At the knee of a walking robot, a round leg tube has to become a fork. We need the piece in between, six in all.

Datum is the knee pin, measuring back along the tube's axis. The tube is 108 mm outside with 10 mm walls, and ends 150 mm behind the pin. The fork's two cheeks are 25 mm plates whose inner faces must stand 114 mm apart and parallel, since the knee's bearings run between them. The cheeks reach back past the end of the tube. The lower leg turns between them, so keep everything at least 70 mm from the pin's centre.

A foot that jams sideways twists the joint about the tube's axis with 13 kN m, while 22 kN comes up through the knee. The cylinder that works the lower leg pushes on it above the pin, which puts up to 82 kN more on the fork, along the tube. All of it passes through your piece into the tube.

I fill the space with a solid block. Cheeks held only by the tube would stand free for most of 150 mm and could rack under the 13 kN m twist. The block reaches forward to 78 mm from the pin, so they stand free for only that length.

It is S355, flame-cut from thick plate, because the outline needs no accuracy. The two sides do: they are milled to 114 mm, and so set the fork's width and keep the cheeks parallel.

The block is 72 mm long and 116 mm high. Its back face is thus 116 × 114 mm, which leaves 4 and 3 mm beyond the 108 mm tube all round for the butt weld. The two front corners are bevelled by 15 mm. The cheeks are welded to its sides.

The model, in OpenSCAD:

```openscad
// Fork root. The tube is butt-welded to its back and the fork's plates to its sides, so that they stand free for 78 mm only.
// The sides are milled to the fork's width.
// Drawn from the hip pin, with x outward and y up: the knee pin stands at KNEE, and the tube falls 4 degrees toward it.
// z runs across the fork, from one plate's inner face to the other's.

$fn = 96;

KNEE = [1160, 670];
KNEE_GAP = 114;
FEMUR_DROP = 4;
FEMUR_SHORT = 150;
// the block between the fork's plates
ROOT_FRONT = 78;
ROOT_H = 116;
ROOT_CUT = 15;

// Runs along the tube, with the knee pin at the origin.
module root_outline() {
    polygon([
        [-FEMUR_SHORT, -ROOT_H / 2],
        [-ROOT_FRONT - ROOT_CUT, -ROOT_H / 2],
        [-ROOT_FRONT, ROOT_CUT - ROOT_H / 2],
        [-ROOT_FRONT, ROOT_H / 2 - ROOT_CUT],
        [-ROOT_FRONT - ROOT_CUT, ROOT_H / 2],
        [-FEMUR_SHORT, ROOT_H / 2]
    ]);
}

translate(KNEE)
    rotate(-FEMUR_DROP)
        linear_extrude(KNEE_GAP)
            root_outline();
```
